The vehicle changes its buoyancy by moving oil out of an internal reservoir. Your piston separates that oil from the hull's air, and follows the oil as it comes and goes.

The reservoir is an aluminium cylinder, 120 mm bore and 127 mm deep from its open end. The piston needs at least 85 mm of stroke inside it: the bladder outside the hull gives back up to 955 mL, and must be empty before the piston meets its stop, or the sea's pressure comes on the piston. Nothing drives it but the pressure difference, at most 0.1 MPa either way, so it must slide easily and must not jam between -5 and 50 °C. A thin sensor wire pulls on the middle of its dry face, ending in an eyelet for an M2.5 screw. The oil is mineral oil. Two a year.

Acetal slides on aluminium without scoring it and stands the oil. It grows faster than the bore, though: about 0.3 mm more on 120 mm for 30 K. The piston is therefore turned to 119.6 mm, and the 0.4 mm of play covers a hot deck.

It is 40 mm long, to guide it, and that leaves 87 mm of stroke. A cup shape saves about 0.33 kg: an 8 mm skirt and a 12 mm crown. At 0.1 MPa the crown is stressed to only 2 or 3 MPa.

One O-ring of 2 mm cord seals it. The groove is 1.6 mm deep from the bore, for 20% squeeze, and lies beside the solid crown, where the wall can't give. A single ring keeps friction low. The wire's M2.5 thread is 6 mm deep, in the middle of the hollow side.

CAD program (FreeCAD, mm):

```python
"""Piston."""

import FreeCAD as App
import Part
from FreeCAD import Vector

PITCH = {2: 0.4, 2.5: 0.45, 3: 0.5, 4: 0.7, 5: 0.8, 6: 1, 8: 1.25, 10: 1.5, 12: 1.75}  # ISO 261 coarse
RUN_OUT = 2.5  # pitches of drilled hole under a blind thread
LEAD_IN = 0.5
GLAND_DEEP, GLAND_WIDE = 1.6, 2.7  # groove for a 2 mm cord
WIRE_THREAD = 6
TANK_BORE = 120
PISTON_L, PISTON_PLAY, PISTON_WALL, PISTON_CROWN, PISTON_GROOVE_AT = 40, 0.4, 8, 12, 30


def half_section(*corners):
    """A turned outline from (radius, z) corners; a third number chamfers the corner."""
    points = []
    for k, (r, z, *cut) in enumerate(corners):
        here = Vector(r, 0, z)
        others = (corners[k - 1], corners[(k + 1) % len(corners)])
        points += [here + (Vector(o[0], 0, o[1]) - here).normalize() * cut[0] for o in others] if cut else [here]
    return Part.Face(Part.makePolygon(points + [points[0]]))


def tapped(d, depth, at):
    pitch = PITCH[d]
    thread = Part.makeCylinder(d / 2, depth, at)
    core = Part.makeCylinder((d - pitch) / 2, depth + RUN_OUT * pitch, at)
    return thread.fuse(core)


PISTON_ANCHOR = Vector(0, 0, PISTON_L - PISTON_CROWN)


def make_piston():
    outer, root = (TANK_BORE - PISTON_PLAY) / 2, TANK_BORE / 2 - GLAND_DEEP
    profile = half_section(
        (outer - PISTON_WALL, 0, LEAD_IN),
        (outer, 0, LEAD_IN),
        (outer, PISTON_GROOVE_AT),
        (root, PISTON_GROOVE_AT),
        (root, PISTON_GROOVE_AT + GLAND_WIDE),
        (outer, PISTON_GROOVE_AT + GLAND_WIDE),
        (outer, PISTON_L, 1),
        (0, PISTON_L),
        (0, PISTON_L - PISTON_CROWN),
        (outer - PISTON_WALL, PISTON_L - PISTON_CROWN),
    )
    piston = profile.revolve(Vector(0, 0, 0), Vector(0, 0, 1), 360)
    return piston.cut(tapped(2.5, WIRE_THREAD, PISTON_ANCHOR)).removeSplitter()


result = make_piston()
Part.show(result)
```
